Fingers alone, at 2 N m or less, must close a vacuum port on a 19.05 or 19.0 mm tube; this part turns that torque into a push of up to 690 N. Take the end face of the port's body as datum. An M28 x 1 male thread runs from 0.7 to 9.5 mm behind it, then the body tapers away. A loose ring with a flat back, 26.4 mm across, stands 1.0 mm in front of the datum when tight and must be pushed without being turned. The tube passes through the middle and should be guided there, with its glass edge unharmed. Neighbouring ports leave a 36 mm circle, 8 mm in front of the datum and 20 mm behind it. Yearly need: 2,000, for laboratory air, ultrasonic washing and bakes at 200 °C.

A 3 mm lip closes the front and bears flat on the ring's back, where it can slip. At 690 N its shear stress is under 3 MPa (690 N / (π × 28.3 × 3) mm²). The lip's bore is 19.3 mm to guide the tube, with a 0.3 mm chamfer at the mouth.

Inside, the nut is 12.5 mm deep, so when tight it covers the whole male thread. A relief 2 mm wide and 28.3 mm across lets the threading tool run out before the lip and leaves about eight turns engaged.

At 32.5 mm across, the nut stays inside the 36 mm circle and keeps about 1.8 mm of wall between the relief and the bottom of the knurl. A diamond knurl 0.3 mm deep gives the grip.

It is turned from 304 bar and knurled while still solid. Stainless on stainless can gall, so thread and lip get a trace of vacuum grease.

CAD program (CadQuery, mm):

```python
"""Nut. The threaded mouth is at z = 0."""

from math import ceil, pi, radians, tan
import cadquery as cq

EDGE = 0.15
BORE_D = 19.3
THREAD_D, PITCH = 28, 1  # M28 x 1 to ISO 261
NUT_D, NUT_L, NUT_CHAMFER = 32.5, 15.5, 0.5
LIP_T, MOUTH_CHAMFER = 3, 0.3
RELIEF_D, RELIEF_W = 28.3, 2 * PITCH  # thread relief
KNURL_TEETH, KNURL_ANGLE, KNURL_DEPTH = 80, 30, 0.3
KNURL_LAND = 0.2  # between the sunken diamonds
LIP_Z = NUT_L - LIP_T
NUT_THREAD_L = LIP_Z - RELIEF_W


def facet(*points):
    return cq.Face.makeFromWires(cq.Wire.makePolygon([cq.Vector(*p) for p in points], close=True))


tooth = pi * NUT_D / KNURL_TEETH
slope = tan(radians(KNURL_ANGLE))
half_pit, row = (tooth - KNURL_LAND) / 2, tooth / 2 / slope
diamond = [(0, half_pit, 0), (0, 0, half_pit / slope), (0, -half_pit, 0), (0, 0, -half_pit / slope)]
apex = (-KNURL_DEPTH, 0, 0)
sides = [facet(a, b, apex) for a, b in zip(diamond, diamond[1:] + diamond[:1])]
pit = cq.Solid.makeSolid(cq.Shell.makeShell([facet(*diamond), *sides]))

pits = cq.Workplane()
for k in range(ceil(NUT_L / row)):
    pits.add(
        cq.Workplane(origin=(0, 0, k * row))
        .polarArray(NUT_D / 2, k * 180 / KNURL_TEETH, 360, KNURL_TEETH)
        .eachpoint(lambda loc: pit.moved(loc), True)
    )

relief = cq.Workplane(origin=(0, 0, NUT_THREAD_L)).circle(RELIEF_D / 2).extrude(RELIEF_W)
inner_edge = cq.selectors.RadiusNthSelector(0)
nut = (
    cq.Workplane()
    .circle(NUT_D / 2)
    .extrude(NUT_L)
    .edges("%CIRCLE")
    .chamfer(NUT_CHAMFER)
    .faces(">Z")
    .workplane()
    .hole(BORE_D)
    .faces("<Z")
    .workplane()
    .hole(THREAD_D, NUT_THREAD_L)
    .cut(relief)
    .faces(">Z")
    .edges(inner_edge)
    .chamfer(MOUTH_CHAMFER)
    .faces("<Z")
    .edges(inner_edge)
    .chamfer(EDGE)
    .faces("|Z")
    .faces(">Z[-2]")
    .edges(inner_edge)
    .chamfer(EDGE)
    .cut(pits)
)

result = nut
```
